This is one of the two side walls of a rail car's box girder, inside which a wheel runs at each end; 240 are needed a year. Measure lengths from the car's middle and depths from the underside of the girder's top flange. The bottom flange's upper face lies 516 mm down. At each end a bent plate, 40 mm in outer bend radius, frames the wheel: its upright back is at 1,500 mm and its level top is 316 mm down, running out to an end plate at 2,105 mm. An M20 nut stands on that level top at 1,745 mm and needs a spanner. Cable sleeves of 150 × 50 mm pass through at 240 mm each side, centred 71 mm down. Each wall carries 47.5 kN at each wheel, and cranes may set loads down hard.

The wall has to be deep between the wheels and shallow over them, so I cut it as one stepped plate. It is 4,210 mm long, 516 mm deep in the middle and 316 mm at the ends. One piece avoids a welded joint at the step, where the wheel load comes in. The inner corners have a 40 mm radius and follow the bent plates.

It is laser-cut from 15 mm S235. A notch 70 mm wide and 55 mm high at each end lets a spanner reach the nut. That leaves 261 mm of depth, but the notch lies outboard of the axle, which is at 1,625 mm, and the wheel's force runs inboard to the load. There the wall is at least 316 mm deep, so the shear is at most 47,500 / (316 × 15) = 10 MPa. Stress doesn't set the thickness; the rest is margin for hard set-downs.

The sleeve openings are 151 × 51 mm, so the tubes slide in before welding. The plate is symmetrical about its middle, so one drawing serves all four places.

The model, in build123d:

```python
"""Girder web. x runs from the car's middle; y is the height above the lowest point of the wheels' flanges, so the top flange's underside is at y = 661."""

import math
from build123d import *

FLANGE_D = 440
AXLE_X = 1625
AXLE_Z = FLANGE_D / 2
PLATE = 15
HEAVY = 25
DECK_L = 4250
DECK_T = 14
DECK_TOP = 700
DECK_LIP = 5  # the deck stands out over the fascia
UNDER = DECK_TOP - DECK_T
END_X = DECK_L / 2 - DECK_LIP - PLATE  # inner face of an end plate
WEB_TOP = UNDER - HEAVY
WEB_BOTTOM = 145
BENT_R = 25
PAD_T = 8
SHIM_T = 2
WINDOW_W, WINDOW_H = 70, 55
CABLE_Z = 590
SLEEVE_X = 240
SLEEVE_W = 150
SLEEVE_H = 50
SLEEVE_R = 8
SLEEVE_PLAY = 1
HOUSING_R = 100  # of the body, and from the axis to each seat
FOOT_BOLT = 120
SEAT = HOUSING_R + SHIM_T + PAD_T  # from the axle to each leg of a bent plate
KNEE_X = AXLE_X - SEAT - PLATE  # back of the upright leg
KNEE_Z = AXLE_Z + SEAT + PLATE  # top of the level leg
BOTH = (-1, 1)


def mirrored(half):
    """A whole outline from its right half."""
    return [*half, *[(-x, y) for x, y in reversed(half)]]


def corners(sketch, *points):
    """The sketch's vertices that lie at these points."""
    return [v for v in sketch.vertices() if any(math.dist((v.X, v.Y), p) < 0.01 for p in points)]


with BuildPart() as web:
    with BuildSketch() as side:
        Polygon(*mirrored([(END_X, WEB_TOP), (END_X, KNEE_Z), (KNEE_X, KNEE_Z), (KNEE_X, WEB_BOTTOM)]), align=None)
        fillet(corners(side, *[(e * KNEE_X, KNEE_Z) for e in BOTH]), BENT_R + PLATE)
        with Locations(*[(e * (AXLE_X + FOOT_BOLT), KNEE_Z) for e in BOTH]):
            RectangleRounded(WINDOW_W, 2 * WINDOW_H, 8, mode=Mode.SUBTRACT)  # for the housing's nut
        with Locations(*[(e * SLEEVE_X, CABLE_Z + SLEEVE_PLAY / 2) for e in BOTH]):
            RectangleRounded(SLEEVE_W + SLEEVE_PLAY, SLEEVE_H + SLEEVE_PLAY, SLEEVE_R, mode=Mode.SUBTRACT)
    extrude(amount=PLATE)

result = web.part
```
